This piece is the pelvis of a 1.5 kg walking robot: both legs hang from it and the trunk stands on it. We need 200 a year, for indoor use.

Datum: midway between the hip axes; x sideways, y back, z up.

- Hip servos: axes along y at x = ±15, z = 0. Horn faces at y = -20, four M2 threads on a 16 mm circle, one straight above the axis. At the rear, 7.8 mm journals leave room for an ear between y = 19.6 and 21.9.
- The servos swing with the legs, 10° in and 70° out. Their tails point outward and sweep a 40 mm radius. Leads leave their backs 16 mm from each axis.
- Trunk: seats at z = 42, M2 threads at x = ±32 and ±45, y = -10.5 and 11.5.
- Back wall at y = 32, to be braced at x = ±38, z = 31. A fall may press 430 N on one brace (estimate).
- Each horn passes 1.8 N m.
- The front should shield the servos.

Both hip axes need support front and rear, with a flat seat above, so the piece is one deep U of 1.5 mm 5052-H32, laser cut and folded. The ears are 40 mm apart, which leaves 0.4 mm of play on each side of the rear ear.

The web's underside is at z = 40.5, just above the tails' 40 mm sweep. The web is 97 mm long and takes all eight trunk screws.

The front ear is a broad shield. The rear ear is cut away outside and above each pivot, down to an 18 mm neck, so that the leads stay free as the legs swing.

At 1.8 N m each horn screw carries 1800 / (4 x 8) = 56 N, or 19 MPa on the hole's edge. The pivot holes are drilled after folding so that front and rear line up. The ears are deeper than the web is wide, so the second fold needs a gooseneck punch.

The 4.2 mm holes for the braces' clinched posts lie 8 mm below the fold. Whether a hard fall dents the ear there has to be tested.

The model, in CadQuery:

```python
"""Belly frame."""

import math
import cadquery as cq

SHEET = 1.5
M2_CLEAR = 2.2
CLINCH_HOLE = 4.2
TIE_SLOT = (3.6, 1.6)
HORN_Z = 20
HORN_CIRCLE = 16
PIVOT_HOLE = 8
YOKE_IN = 2 * HORN_Z
SEAT = 18
MOUNT_MID = 18.5
MOUNT_BOLTS = (22, 13)
HIP_X = 15
BELLY_TOP, BELLY_WIDE = 42, 97
SHOULDER = (38.5, 19, BELLY_TOP + SEAT)  # on the axis of a shoulder servo in the trunk, midway through its case; each four trunk screws centre on a point MOUNT_MID in front of it
POSTS = [(x, 31) for x in (-38, 38)]  # x and z of the braces to the back wall


def outline(sheet, rounds):
    """A face inside tangents drawn anticlockwise from round to round: (x, y, radius), hollow if negative, a corner if 0."""
    lines = []
    for (x0, y0, r0), (x1, y1, r1) in zip(rounds, rounds[1:] + rounds[:1]):
        a = math.atan2(y1 - y0, x1 - x0) - math.acos((r0 - r1) / math.hypot(x1 - x0, y1 - y0))
        u, v = math.cos(a), math.sin(a)
        lines.append(((x0 + u * r0, y0 + v * r0), (x1 + u * r1, y1 + v * r1)))
    sheet = sheet.moveTo(*lines[0][0])
    for (_, end), (onward, _) in zip(lines, lines[1:] + lines[:1]):
        sheet = sheet.lineTo(*end)
        if math.dist(onward, end) > 1e-6:
            sheet = sheet.tangentArcPoint(onward, relative=False)
    return sheet.close()


def channel_web(length, inside, top):
    """The web of a U along x, with the bends down to its two ears, inside apart."""
    flat, low = inside / 2 - SHEET, top - 2 * SHEET
    outer, inner = 2 * SHEET * math.sqrt(0.5), SHEET * math.sqrt(0.5)
    return (
        cq.Workplane("YZ")
        .moveTo(-flat, top)
        .lineTo(flat, top)
        .threePointArc((flat + outer, low + outer), (flat + 2 * SHEET, low))
        .lineTo(flat + SHEET, low)
        .threePointArc((flat + inner, low + inner), (flat, top - SHEET))
        .lineTo(-flat, top - SHEET)
        .threePointArc((-flat - inner, low + inner), (-flat - SHEET, low))
        .lineTo(-flat - 2 * SHEET, low)
        .threePointArc((-flat - outer, low + outer), (-flat, top))
        .close()
        .extrude(length / 2, both=True)
    )


def horn_holes(x=0, y=0, turn=0):
    return [(x + HORN_CIRCLE / 2 * math.cos(a), y + HORN_CIRCLE / 2 * math.sin(a)) for a in (math.radians(turn + 90 * k) for k in range(4))]


def grid(x, y, wide, high):
    return [(x + i * wide / 2, y + j * high / 2) for i in (-1, 1) for j in (-1, 1)]


TRUNK_BOLTS = [p for s in (1, -1) for p in grid(s * SHOULDER[0], SHOULDER[1] - MOUNT_MID, *MOUNT_BOLTS[::-1])]

front = cq.Workplane("XZ", origin=(0, -HORN_Z, 0))
rear = cq.Workplane("XZ", origin=(0, HORN_Z, 0))

x, z = BELLY_WIDE / 2, BELLY_TOP - 2 * SHEET
half = [(HIP_X, 0, 11), (24, -12.7, -4), (25.5, -4.5, 3.7), (29, 8, 5.5), (44, 13, -10), (48, 32.3, -3.5), (x - 2, 38, 2), (x, z, 0)]
shield = outline(front, [(0, -5, -3.4), *half, *((-u, v, r) for u, v, r in half[::-1])]).extrude(SHEET)
open_half = [(HIP_X, 0, 11), (14, 16.5, -5), (x - 8.5, 24.5, 3), (x - 2, 38, 2), (x, z, 0)]  # clear of the hip servos' plugs
rear_ear = outline(rear, [(0, -5, -3.4), *open_half, *((-u, v, r) for u, v, r in open_half[::-1])]).extrude(-SHEET)

frame = channel_web(BELLY_WIDE, YOKE_IN, BELLY_TOP).union(shield).union(rear_ear)

# An ear's holes: it takes either the servo's horn or the idler cap.
frame = (
    frame.copyWorkplane(cq.Workplane("XZ"))
    .pushPoints([(-HIP_X, 0), (HIP_X, 0)])
    .circle(PIVOT_HOLE / 2)
    .cutThruAll()
)
frame = (
    frame.copyWorkplane(cq.Workplane("XZ"))
    .pushPoints(horn_holes(-HIP_X) + horn_holes(HIP_X))
    .circle(M2_CLEAR / 2)
    .cutThruAll()
)
frame = (
    frame.copyWorkplane(cq.Workplane("XZ", origin=(0, -HORN_Z, 0)))
    .pushPoints([(side * u, 25.3) for side in (1, -1) for u in (26.5, 31)])
    .slot2D(*TIE_SLOT, 90)
    .cutBlind(3)
)
frame = (
    frame.copyWorkplane(cq.Workplane("XY", origin=(0, 0, BELLY_TOP)))
    .pushPoints(TRUNK_BOLTS)
    .circle(M2_CLEAR / 2)
    .cutBlind(-3)
)
frame = (
    frame.copyWorkplane(cq.Workplane("XZ", origin=(0, HORN_Z, 0)))
    .pushPoints(POSTS)
    .circle(CLINCH_HOLE / 2)
    .cutBlind(-3)
)

result = frame
```
